- Carries the switching devices of a plug-in motor starter, across its sheet-steel tray. 400 a year.
- Datum: x from the tray's middle, z from the bottom of its compartment.
- The tray is 465 wide inside; its floor lies at z 8.5 and its sides end at z 134.
- A breaker of 0.9 kg lies on its side in front, from x −141 to −11. Two M5 screws hold it, at (−121, 87.5) and (−31, 62.5). Its handle may be turned with 12 N m.
- A 35 mm device rail is welded on from x 30 to 205, at z 105 or 120. It carries 1.5 kg.
- Three power wires of up to 25 mm² pass to the rear at x −199, fanned out in height.
- A bundle of thin control wires passes at x 216, z 90.
- The outgoing power wires go over the top.
- Indoors; the tray is pushed and pulled by hand.

The bridge has to take handle torque without twisting, and leave the wires a way to the rear. I bend it from 2 mm galvanised sheet, 124 high, with a 22 mm flange at each end. The flanges fit the 465 mm between the tray's sides and are spot welded there, so the tray and the bridge stiffen each other.

Two millimetres of sheet is little thread for M5. Collars drawn 1.8 mm out of the back make it 3.8, and spare loose nuts behind the breaker.

The power wires get a window 50 x 104 at the left, almost the full height, so that the three can spread without sharp bends. On the right only the control wires pass, so 16 x 24 is enough, and the sheet behind the device rail stays whole. Both windows have corners of radius 6.

The model, in CadQuery:

```python
"""Large starter bridge."""

import cadquery as cq

THICK, THIN = 2, 1.5  # sheet; the inside radius of a bend is one thickness
COLLAR_THREAD, COLLAR = 5, 1.8  # M5 in an extruded collar of this height
AXIS_Z = 75
ROTARY_X = -76
BREAKER_PITCH, BREAKER_HOLES = 25, 90
TRAY_HALF = 234
TRAY_Z = (7, 134)
PASS_X = 199  # the bridge's windows for wires
OUT_Z = (35, 72, 109)
CONTROL_AT = (100, 90)
DEPTH = 22


def window(x, z, wide, high, r):
    """A cutter with rounded corners, through the plate whose face is y = 0."""
    return cq.Workplane("XZ", origin=(x, 0, z)).rect(wide, high).extrude(-THICK).edges("|Y").fillet(r)


def breaker_screws(x, z):
    """Two, on a diagonal."""
    u, v = BREAKER_HOLES / 2, BREAKER_PITCH / 2
    return [(x - u, z + v), (x + u, z - v)]


half = TRAY_HALF - THIN
bottom = TRAY_Z[0] + 2 * THIN
height = TRAY_Z[1] - bottom

# the folded sheet
inside = (
    cq.Workplane("XY", origin=(0, THICK, bottom))
    .box(2 * (half - THICK), DEPTH - THICK, height, centered=(True, False, False))
    .edges("|Z and <Y")
    .fillet(THICK)
)
part = (
    cq.Workplane("XY", origin=(0, 0, bottom))
    .box(2 * half, DEPTH, height, centered=(True, False, False))
    .edges("|Z and <Y")
    .fillet(2 * THICK)
    .cut(inside)
)

part = part.cut(window(-PASS_X, OUT_Z[1], 50, 104, 6))  # for the wires
part = part.cut(window(PASS_X + 17, CONTROL_AT[1], 16, 24, 6))

# Extruded and tapped behind a plate whose face is y = 0.
screws = breaker_screws(ROTARY_X, AXIS_Z)
collars = (
    cq.Workplane("XZ", origin=(0, THICK, 0))
    .pushPoints(screws)
    .circle((COLLAR_THREAD + THICK) / 2)
    .extrude(-COLLAR)
)
threads = cq.Workplane("XZ").pushPoints(screws).circle(COLLAR_THREAD / 2).extrude(-(THICK + COLLAR))

result = part.union(collars).cut(threads)
```
